Two 17 mm angular contact bearings stand 0.3 mm proud of the top of their housing, in the head of a desktop robot, and this part must clamp their outer rings against screw thrusts of up to 245 N. The housing is 36 mm wide and has M3 threads 13 mm in front of and behind the screw's axis; the upper bearing's outer ring has a bore of about 10 mm, and a locknut 10 mm across flats turns with the screw in its middle. A coupling 20 mm in diameter turns 6.7 mm above the bearings. The yearly need is 400.

The clamp must press on the outer ring only and hold more than 245 N. Two M3 screws at 0.15 N m give about 0.15 / (0.2 x 0.003) = 250 N each, 500 N together.

A flat plate does this: 3 mm stainless 304, cut by laser, 24 x 36 mm with round corners. Its 14 mm hole leaves a ring 1.5 mm wide on the bearing and clears the locknut's corners, 11.5 mm across, by more than 1 mm all round.

Because the bearings stand proud, the plate bridges them between its screws. Beside the hole 10 mm of width remain, which bend at about 2,000 N mm / 15 mm³ = 133 MPa, below the steel's yield of about 205. At 2 mm the stress would reach 300 MPa. The two screws must be drawn up evenly, or the plate tilts.

The model, in CadQuery:

```python
"""Z retainer."""

import cadquery as cq

SIDES = (-1, 1)
CLEAR = {2: 2.4, 3: 3.4, 4: 4.5, 6: 6.6}
RETAINER_T = 3
Z_BLOCK_HALF = 18
Z_RETAINER_Y = 13

retainer = (
    cq.Workplane("XY")
    .rect(24, 2 * Z_BLOCK_HALF)
    .extrude(RETAINER_T)
    .edges("|Z")
    .fillet(6)
    .faces(">Z")
    .workplane(origin=(0, 0, RETAINER_T))
    .hole(14)
    .faces(">Z")
    .workplane(origin=(0, 0, RETAINER_T))
    .pushPoints([(0, s * Z_RETAINER_Y) for s in SIDES])
    .hole(CLEAR[3])
)

result = retainer
```
